A 0.5 kg diaphragm pump hangs below a cross tube on our spraying drone. We need the part between the two.

Put the datum on the pump's shaft, where its motor meets its head, with x along the shaft toward the head and y toward the nose. The pump's four feet come up from below at x = -59 and -14, y = ±34, to 36 mm above the shaft. They take M4 screws that project 4 mm above the feet.

Above are two clamps on the cross tube, each with a flat underside 6 mm long and 32 mm wide, at x = -17 and 8. Their M3 screws come down at y = ±13 and project 4 mm. A hose tee stands on top, held by one M3 screw at x = 24, y = -36.

The pump runs at 3,000 rpm; landings reach 3 g, hand knocks 30 N. It must come off from below without loose nuts. 300 a year.

All the fixings point at one flat level, so a plate is enough. It is laser-cut from 4 mm 6061-T6, then drilled and tapped in a jig.

The thickness comes from the threads. Every screw projects 4 mm, and the plate uses all of it, so the pump comes off without a nut to hold. The loads are small: 0.5 kg x 9.81 x 3 = 15 N in a landing, and 30 N from a hand.

The plate measures 110 x 82 mm, just enough to surround the pump's feet and reach the hose tee. There are four M4 threads for the pump, four M3 for the clamps and one M3 for the tee.

A 36 x 56 mm window between the pump's feet removes about 21 g. The corner toward the nose, on the pump head's side, holds nothing and is cut off at a slant. All outer corners are rounded to 5 mm, kinder to hoses and hands. Anodising protects it from spray.

The model, in CadQuery:

```python
"""Pump plate. Origin: in its underside, 36 straight above the datum on the pump's shaft."""

import cadquery as cq

LEG_Y = 145
CRADLE_Z = 276
TEE_GAP = 0.5
PUMP_AT = (-44, -LEG_Y, 221)
PUMP_FEET = [(x, y) for x in (-59, -14) for y in (-34, 34)]
PUMP_CLAMP, PUMP_CLAMP_XS, PUMP_CLAMP_BOLT, PUMP_PLATE_T = (34, 14.5, 6), (-17, 8), 13, 4
PUMP_PLATE_Z = CRADLE_Z - TEE_GAP - PUMP_CLAMP[1] - PUMP_PLATE_T
HOSE_TEE_AT = (-10, -LEG_Y - 26, PUMP_PLATE_Z + PUMP_PLATE_T + 8)


outline = (
    cq.Sketch()
    .polygon([(-66, -41), (44, -41), (44, -6), (16, 20), (-7, 41), (-66, 41), (-66, -41)])
    .vertices()
    .fillet(5)
)
window = cq.Workplane("XY").center(-40, 0).rect(36, 56).extrude(PUMP_PLATE_T).edges("|Z").fillet(6)

result = (
    cq.Workplane("XY")
    .placeSketch(outline)
    .extrude(PUMP_PLATE_T)
    .cut(window)
    .faces(">Z")
    .workplane(origin=(0, 0, 0))
    .pushPoints(PUMP_FEET)
    .hole(4)
    .faces(">Z")
    .workplane(origin=(0, 0, 0))
    .pushPoints(
        [(x, s * PUMP_CLAMP_BOLT) for x in PUMP_CLAMP_XS for s in (-1, 1)]
        + [(HOSE_TEE_AT[0] - PUMP_AT[0] - 10, HOSE_TEE_AT[1] - PUMP_AT[1] - 10)]
    )
    .hole(3)
)
```
